Thin steel covers stand round our robot's base plate and must come off for repair. Each needs small feet inside its lower edge, ten per robot in all, or 1,500 a year.

For one foot, measure inwards from the cover's inner wall. The base plate's edge is 0.8 mm in, and the foot stands on the plate's top face. An M4 × 10 screw comes up through the 4 mm plate, 12 mm from the wall; nobody can reach in to hold a nut. At the tightest place a wheel guard begins 22.8 mm from the wall.

The cover is 1.2 mm steel, weighs up to 4 kg with what it carries, and gets knocked. Foot and cover are painted together. The screw must find its thread on every cover without filing.

The foot is joined to a steel cover and painted with it, so it is mild steel too, welded along the wall on its upper side only. Underneath, a bead wider than 0.8 mm would land on the plate's edge and hold the foot up. A 3 mm blank, laser-cut, needs no bend; 1,500 a year nest easily on sheets.

It reaches 20 mm inwards, 2.8 mm short of the wheel guard, and is 18 mm wide. The two inner corners have a 5 mm radius, so they don't catch wires or hands.

A clinched nut gives the screw its thread from above. Its 5.4 mm hole lies 12 mm from the wall and is drilled after welding, so weld pull can't shift it. About 5 mm of steel remains to the tip and 6 mm to each side, which the pressed-in nut needs. Plate, foot and nut add up to 9 mm, so the 10 mm screw fills the thread.

CAD program (build123d, mm):

```python
"""Skirt tab."""

from build123d import *

BRACKET_T = 3
CLINCH = {4: (5.4, 7.9, 2), 6: (8.7, 11, 4)}  # self-clinching nuts: hole, body, height
TAB_L, TAB_W, TAB_HOLE = 20, 18, 12  # the hole lies this far from the wall


def block(size, x=0, y=0, z=0, r=0, mode=Mode.ADD):
    """A box standing on a point, with rounded upright edges."""
    with BuildSketch(Plane((x, y, z))) as plan:
        if r:
            RectangleRounded(size[0], size[1], r)
        else:
            Rectangle(size[0], size[1])
    extrude(plan.sketch, size[2], mode=mode)


def holes(d, spots=((0, 0),)):
    with Locations(*spots):
        Hole(d / 2)


with BuildPart() as tab:
    block((TAB_L, TAB_W, BRACKET_T), TAB_L / 2)
    fillet(tab.edges().filter_by(Axis.Z).group_by(Axis.X)[-1], 5)
    holes(CLINCH[4][0], [(TAB_HOLE, 0)])

result = tab.part
```
